Spray escapes sideways from the juice window of a small press. A hood over the housing should turn it down into the tray beneath. Positions are forward from the housing's rear face, heights from its axis.

The window is underneath, from 20 to 70 mm; its upper edges lie 15 mm below the axis at the rear and 12 mm below at the front. The housing has a 48 mm neck to 15.3 mm, then a cone of 22 mm radius falling to 17 mm at 77. Its nose has a radius of 11 mm on top. Two beads of 3 mm radius stand at its sides, centred 11.2 mm from the axis, from 78.7 to 85.7 mm. The tray's rear wall takes the space up to 12 mm, and a screw boss begins at 85.9. Looking forward, the tray's wall rises to 4 mm below the axis along the right side; along the left its rim falls away to a spout, 45 mm below.

It goes on from above by hand and should release at 10 to 40 N. Only spray and its own weight load it, under 0.5 N. Juice, hand washing; 100,000 a year.

The hood fills the gap between tray wall and boss, from 12.4 to 85.5 mm. It is injection moulded in polypropylene, with 1.8 mm walls and ends of 1.5 to 2 mm that flex over the catches.

Its top tapers with the housing, at 5°. Its skirts are drafted. On the side of the tray's high wall the skirt reaches 17.5 mm below the axis at the rear and 15.5 mm at the front, 2 to 3.5 mm below the window's upper edges, so level or rising spray from near those edges meets a wall and runs down. But the window reaches down to 22 mm at the rear and 17 mm at the front, and level spray from its lowest 4.5 and 1.5 mm passes under a skirt of that depth. The tray's high wall stops it on that side; on the spout's side it would escape. There the skirt reaches 22.5 mm below the axis at the rear and 18 mm at the front, with the large notch's flare carried down to its edge.

Both end walls are notched from below with flared mouths that guide the hood on. The large notch reaches past the middle of the neck and grips it by 2 mm a side. The small one clicks 0.6 mm over the beads, and a nib above it rests on the nose.

With a large end wall that stops at the roof, the hood is estimated to release at 17 N when pulled straight. Peeled at that end it would let go at about 4 N, well above the load it sees but under the 10 N asked. So the wall carries a crown, 2 mm thick, that rises 6 mm above the roof at the top and runs out to nothing about 4 mm above the axis. The arch over the neck is 11.7 mm deep at the top instead of 5.7 and, counting the strip of roof that also stiffens it, about three times as stiff. That should lift the peel to about 12 N (3 × 4) and the straight pull, by the same 8 N, to about 25 N. Both lie within the 10 to 40 N asked, the peel by only 2 N. All these figures need testing.

CAD program (CadQuery, mm):

```python
"""Splash cover. x = 0 is the housing's rear face and forward is -x; z is the height from the axis."""

from math import radians, sqrt, tan
import cadquery as cq

TAPER = tan(radians(5))
NECK_D = 48
NOSE_R = 11
BEAD_R = 3
SHELL = 1.8
PLAY = 0.2
COVER_BARB = 0.6
COVER_GRIP = 2
END_T, NOSE_NOTCH_R = 1.5, 13.6  # the cover's end walls
NIB_R = 4
COVER_X0, COVER_X1, COVER_R, COVER_EDGE = -12.4, -85.5, 29.8, 1
SKIRT_Z0, SKIRT_Z1 = -17.5, -15.5  # on the side of the tray's high wall
SPOUT_SKIRT_Z0, SPOUT_SKIRT_Z1 = -22.5, -18  # on the spout's side, down past the whole juice window
CROWN_H, CROWN_T = 6, 2  # stiffens the large end wall's grip on the neck
STEP_X, STEP_L, STEP_H, STEP_BLEND = -75.5, 4, 1.8, 6
DIMPLE_X, DIMPLE_R, DIMPLE_DEPTH = -54, 5, 0.3


def bead_y():
    return NOSE_NOTCH_R + COVER_BARB - BEAD_R


def rounded_outline(corners):
    """A sketch through (u, v, corner radius) points."""
    points = [c[:2] for c in corners]
    outline = cq.Sketch().polygon(points + points[:1])
    for u, v, radius in corners:
        if radius:
            outline = outline.reset().vertices(cq.selectors.NearestToPointSelector((u, v, 0))).fillet(radius)
    return outline.reset()


def cover_hood(inset):
    """The cover's outer form (inset 0) or its room (inset SHELL)."""
    def radius(x):
        return COVER_R - inset + TAPER * (x - COVER_X0)

    x0, x1, low = COVER_X0 + 2, COVER_X1 - 2, STEP_X - STEP_L
    edge = [(x0, radius(x0), 0), (STEP_X + inset / 5, radius(STEP_X), STEP_BLEND - inset),
            (low + inset / 5, radius(low) - STEP_H, STEP_BLEND + inset), (x1, radius(x1) - STEP_H, 0)]
    roof = (
        cq.Workplane("XY")
        .placeSketch(rounded_outline([(x0, 0, 0), *edge, (x1, 0, 0)]))
        .revolve(180, (0, 0, 0), (1, 0, 0))
    )
    # Both skirts start as deep as the spout's side needs; short_skirt() trims the other
    height = 2 - SPOUT_SKIRT_Z0
    top = rounded_outline(edge + [(x, -r, blend) for x, r, blend in reversed(edge)]).faces().val().outerWire()
    foot = top.offset2D(height * tan(radians(1)), "intersection")[0].translate(cq.Vector(0, 0, -height))
    skirt = cq.Workplane(obj=cq.Solid.makeLoft([top, foot]))
    # Side view; the end walls have their draft inside
    if inset:
        side = [(COVER_X1 + END_T, SPOUT_SKIRT_Z0 - 1), (COVER_X0 - END_T, SPOUT_SKIRT_Z0 - 1),
                (COVER_X0 - END_T - 0.5, COVER_R + 1), (COVER_X1 + END_T + 0.5, COVER_R + 1)]
    else:
        side = [(COVER_X1, SPOUT_SKIRT_Z1), (COVER_X0, SPOUT_SKIRT_Z0), (COVER_X0, COVER_R + 1), (COVER_X1, COVER_R + 1)]
    hood = roof.union(skirt).intersect(
        cq.Workplane("XZ").polyline(side).close().extrude(COVER_R + 2, both=True)
    )
    for end in ("<X", ">X"):
        hood = hood.faces(end).edges("not <Z").fillet(SHELL / 3 if inset else COVER_EDGE)
    return hood


def cover_notches():
    """The large one reaches past the middle of the neck, the small one clicks over the beads; both open downward as a lead-in."""
    large, small, bottom = NECK_D / 2 + PLAY / 2, NOSE_NOTCH_R, SKIRT_Z0 - 1
    mouth = NECK_D / 2 - COVER_GRIP
    barb_z = -sqrt(large**2 - mouth**2)
    neck_notch = (
        cq.Workplane("YZ", origin=(COVER_X0, 0, 0))
        .moveTo(mouth, barb_z)
        .threePointArc((0, large), (-mouth, barb_z))
        .lineTo(-mouth - 4.7, SPOUT_SKIRT_Z0 - 1)
        .lineTo(mouth + 4.7, SPOUT_SKIRT_Z0 - 1)
        .close()
        .extrude(3, both=True)
    )
    nose_notch = (
        cq.Workplane("YZ", origin=(COVER_X1, 0, 0))
        .moveTo(small, 0)
        .threePointArc((0, small), (-small, 0))
        .lineTo(-small, -BEAD_R)
        .lineTo(-small - 3, bottom)
        .lineTo(small + 3, bottom)
        .lineTo(small, -BEAD_R)
        .close()
        .extrude(3, both=True)
    )
    beads = (
        cq.Workplane("YZ", origin=(COVER_X1, 0, 0))
        .pushPoints([(bead_y(), 0), (-bead_y(), 0)])
        .circle(BEAD_R + PLAY / 2)
        .extrude(3, both=True)
    )
    # A nib lands on the nose
    nib = (
        cq.Workplane("YZ", origin=(COVER_X1, 0, 0))
        .center(0, NOSE_R + PLAY / 2 + NIB_R)
        .circle(NIB_R)
        .extrude(4, both=True)
    )
    return neck_notch.union(nose_notch.union(beads).cut(nib))


def short_skirt():
    """What the skirt on the side of the tray's high wall leaves out."""
    slope = (SKIRT_Z1 - SKIRT_Z0) / (COVER_X1 - COVER_X0)
    x0, x1, bottom = COVER_X0 + 1, COVER_X1 - 1, SPOUT_SKIRT_Z0 - 1
    return (
        cq.Workplane("XZ", origin=(0, COVER_R + 2, 0))
        .polyline([(x1, SKIRT_Z1 - slope), (x0, SKIRT_Z0 + slope), (x0, bottom), (x1, bottom)])
        .close()
        .extrude(COVER_R + 2)
    )


def cover_crown():
    """Deepens the large end wall's arch; it stands within that wall's rounded edge, and its front leans for draft."""
    half, lift, back = COVER_R - COVER_EDGE / 2, CROWN_H + COVER_EDGE / 2, COVER_X0 - COVER_EDGE / 2
    top = half + lift
    side = [(back, -1), (back - CROWN_T - 0.2, -1), (back - CROWN_T + 0.2, top + 1), (back, top + 1)]
    arch = (
        cq.Workplane("YZ", origin=(back, 0, 0))
        .moveTo(half, 0)
        .lineTo(half, lift)
        .threePointArc((0, top), (-half, lift))
        .lineTo(-half, 0)
        .close()
        .extrude(CROWN_T + 1, both=True)
    )
    return arch.intersect(cq.Workplane("XZ").polyline(side).close().extrude(COVER_R + 2, both=True))


def cover_outside():
    dimple_z = COVER_R + TAPER * (DIMPLE_X - COVER_X0) + DIMPLE_R - DIMPLE_DEPTH
    return cover_hood(0).union(cover_crown()).cut(cq.Workplane("XZ", origin=(DIMPLE_X, 0, dimple_z)).sphere(DIMPLE_R))


result = cover_outside().cut(cover_hood(SHELL)).cut(cover_notches()).cut(short_skirt())
```
